In the hinge of a drone's folding arm, a friction brake must hold the arm wherever it is left, and this piece carries the brake's force from an M5 locknut through one cheek of a fork to a friction washer. Measured from the hinge's mid-plane, the washer (14 mm outside, 8.2 mm bore) offers its face at 7.5 mm, and the cheek runs from 10.4 to 14.8 mm with a 9 mm hole; a 6 mm shoulder screw passes through and must be held in line, and the fork's flat back lies 9.5 mm behind the screw's axis. The force is 2.6 kN along the screw, with up to 1.35 kN across it, and the washer's drag of 4.4 N m must never reach the nut. The yearly need is 900.

If the nut pressed on the cheek, the fork would have to bend before the brake gripped. So the nut bears on a sleeve that slides through the cheek.

I turn it from 7075-T6 bar. The shank is 8.96 mm across with a 6.04 mm bore, so 2.6 kN gives 76 MPa over its section. It is 9.1 mm long in all and stands 1.8 mm proud of the cheek, so the nut never lands on the fork. The load across the screw presses the shank into the cheek's hole with 1,350 / (8.96 x 4.4) = 34 MPa.

A 2.5 mm flange covers the whole washer and leaves 0.4 mm to the cheek for travel. Half of it is a round of 14 mm; the other half is milled to a square tail that ends 9.4 mm from the axis, 0.1 mm short of the fork's back. The tail's corner takes the drag, about 630 N at 7 mm, and the nut stays as set.

The model, in CadQuery:

```python
"""Thrust sleeve. Slides in one cheek and carries the fold screw there; z = 0 bears on a friction washer, and the nut on the other end."""

import cadquery as cq

FOLD_PIN_D = 6
FORK_W = 29.6
FORK_DEPTH = 9.5
TONGUE_W = 13
FRICTION_D = 14
FRICTION_T = 1
THRUST_D = 9
THRUST_FLANGE = 2.5
THRUST_PROUD = 1.8
KEY_PLAY = 0.1
PIN_PLAY = 0.04
PIN_CHAMFER = 0.3
CHEEK_Y = TONGUE_W / 2 + FRICTION_T  # one cheek and the thrust sleeve bear on the friction washers here
NUT_Y = FORK_W / 2 + THRUST_PROUD


def thrust_flange_outline():
    """Its square tail lies against the back of the fork, so that the brake's drag never reaches the nut."""
    r = FRICTION_D / 2
    tail = FORK_DEPTH - KEY_PLAY
    return (
        cq.Workplane("XY")
        .moveTo(0, -r)
        .threePointArc((r, 0), (0, r))
        .lineTo(-tail, r)
        .lineTo(-tail, -r)
        .close()
    )


sleeve = (
    thrust_flange_outline()
    .extrude(THRUST_FLANGE)
    .union(cq.Workplane("XY").circle((THRUST_D - PIN_PLAY) / 2).extrude(NUT_Y - CHEEK_Y))
    .faces(">Z")
    .edges()
    .chamfer(PIN_CHAMFER)
    .faces(">Z")
    .workplane(origin=(0, 0, 0))
    .hole(FOLD_PIN_D + PIN_PLAY)
)

result = sleeve
```
